Please design the link between a ball nut and the table it drives. It passes 2,080 N both ways along the screw.

Take the screw's axis as zero height and the nut flange's seat as x 0, with the nut's body towards negative x. The body is 28 mm in diameter and 37 long. The flange is held through four of its M5 clearance holes, on a 38 mm circle at 45° to the vertical. During assembly the nut must be free to shift 0.25 mm in any radial direction.

The table's flat underside is 21 mm above the axis. It has M5 clearance holes at x -6 and -30, 19.5 mm either side of the axis, and takes 4 mm pins at x -18 on the same lines.

Guide blocks leave 50 mm of width. Screw heads below reach up to 25 mm under the axis. Nothing may extend behind the nut's body. Quantity: 600 a year.

A short block around the nut carries the thrust most directly. At 600 a year I mill it from 6061-T6; flange face and bore come from one set-up, so they are square to each other.

The block is 48 mm wide, 1 mm clear of the guide blocks on each side, and 36 mm long. Its underside is 20 mm below the axis. The bore is 28.5 mm, which gives the nut its 0.25 mm of radial shift before the flange is tightened.

Thrust acts 21 mm below the table: 2,080 x 0.021 = 44 N m. Four M5 screws, 24 mm apart along the axis, resist this tilt with about 700 N each in the far pair. Their threads are 13.5 mm deep because they hold in aluminium. Two pressed pins between them fix the bracket's place on the table, so it returns there after a repair.

The part in CadQuery (millimetres):

```python
"""Nut bracket. x 0 is the middle of the table (the saddle): the nut flange's seat lies at x 45.5, the screw's axis at z 38."""

import math
import cadquery as cq

LENGTH = 740
PLATE_T = 10
AXIS_Z = 38  # screw and motor axis
PITCH = {3: 0.5, 4: 0.7, 5: 0.8, 6: 1}
LEAD_IN = 0.5
DOWEL_D = 4
DOWEL_PRESS = 3.98
DOWEL_MOUTH = 4.6
STROKE = 450
OVERTRAVEL = 10
SADDLE_L = 95
BUFFER_H = 20
BUFFER_GIVE = 8  # all metal stays so far apart when the buffers are met
X_MAX = LENGTH - PLATE_T - BUFFER_H - SADDLE_L / 2
X_MIN = X_MAX - STROKE - 2 * OVERTRAVEL
TUNNEL_Z = 59
SCREW_X = 193
NUT_D = 28
NUT_L = 47
FLANGE_T = 10
NUT_PCD = 38
NUT_X = SCREW_X + BUFFER_GIVE + NUT_L - FLANGE_T - X_MIN  # the flange's seat, from the saddle's middle
BRACKET_L, BRACKET_W, BRACKET_Z0, BRACKET_R = 36, 48, 18, 2
BRACKET_BORE = NUT_D + 0.5  # the nut finds its place on the screw before its flange is tightened
BRACKET_X = NUT_X - BRACKET_L / 2
BRACKET_PITCH, BRACKET_SCREW_Y = 24, 19.5  # four screws, and on each side a dowel between them
BRACKET_TAP, FLANGE_TAP = 13.5, 11.5
BRACKET_DOWEL_DEEP = 9.5
SIDES = (-1, 1)
BRACKET_XY = [(BRACKET_X + t * BRACKET_PITCH / 2, s * BRACKET_SCREW_Y) for t in SIDES for s in SIDES]
BRACKET_DOWEL_XY = [(BRACKET_X, s * BRACKET_SCREW_Y) for s in SIDES]


def square_yz(half):
    """Four places on a square about the screw's axis."""
    return [(s * half, AXIS_Z + t * half) for t in SIDES for s in SIDES]


FLANGE_YZ = square_yz(NUT_PCD / 2 * math.cos(math.radians(45)))


def drill_depth(d, deep):
    """Depth of the tap drill's full diameter under a blind thread."""
    return deep + 2 * PITCH[d]


def blind(body, places, d, deep):
    """A hole down from each place on the current workplane."""
    return body.pushPoints(places).circle(d / 2).cutBlind(-deep)


def tapped(body, places, d, deep):
    """A blind metric thread down from each place, with its tap drill's hole."""
    body = blind(body, places, d, deep)
    return blind(body, places, d - PITCH[d], drill_depth(d, deep))


def countersunk(body, places, d, mouth):
    """A 90 degree lead-in at the mouth of a hole."""
    cone = cq.Solid.makeCone(mouth / 2, d / 2, (mouth - d) / 2, cq.Vector(0, 0, 0), cq.Vector(0, 0, -1))
    return body.pushPoints(places).eachpoint(lambda loc: cone.moved(loc), useLocalCoordinates=True, combine="cut")


bracket = (
    cq.Workplane("XY", origin=(BRACKET_X, 0, BRACKET_Z0))
    .box(BRACKET_L, BRACKET_W, TUNNEL_Z - BRACKET_Z0, centered=(True, True, False))
    .edges("|X")
    .fillet(BRACKET_R)
)

bracket = bracket.copyWorkplane(cq.Workplane("YZ", origin=(NUT_X, 0, 0)))
bracket = blind(bracket, [(0, AXIS_Z)], BRACKET_BORE, BRACKET_L)  # for the DIN 69051 nut
bracket = countersunk(bracket, [(0, AXIS_Z)], BRACKET_BORE, BRACKET_BORE + 2 * LEAD_IN)
bracket = tapped(bracket, FLANGE_YZ, 5, FLANGE_TAP)

bracket = bracket.copyWorkplane(cq.Workplane("XY", origin=(0, 0, TUNNEL_Z)))
bracket = tapped(bracket, BRACKET_XY, 5, BRACKET_TAP)
bracket = blind(bracket, BRACKET_DOWEL_XY, DOWEL_PRESS, BRACKET_DOWEL_DEEP)
bracket = countersunk(bracket, BRACKET_DOWEL_XY, DOWEL_D, DOWEL_MOUTH)

result = bracket
```
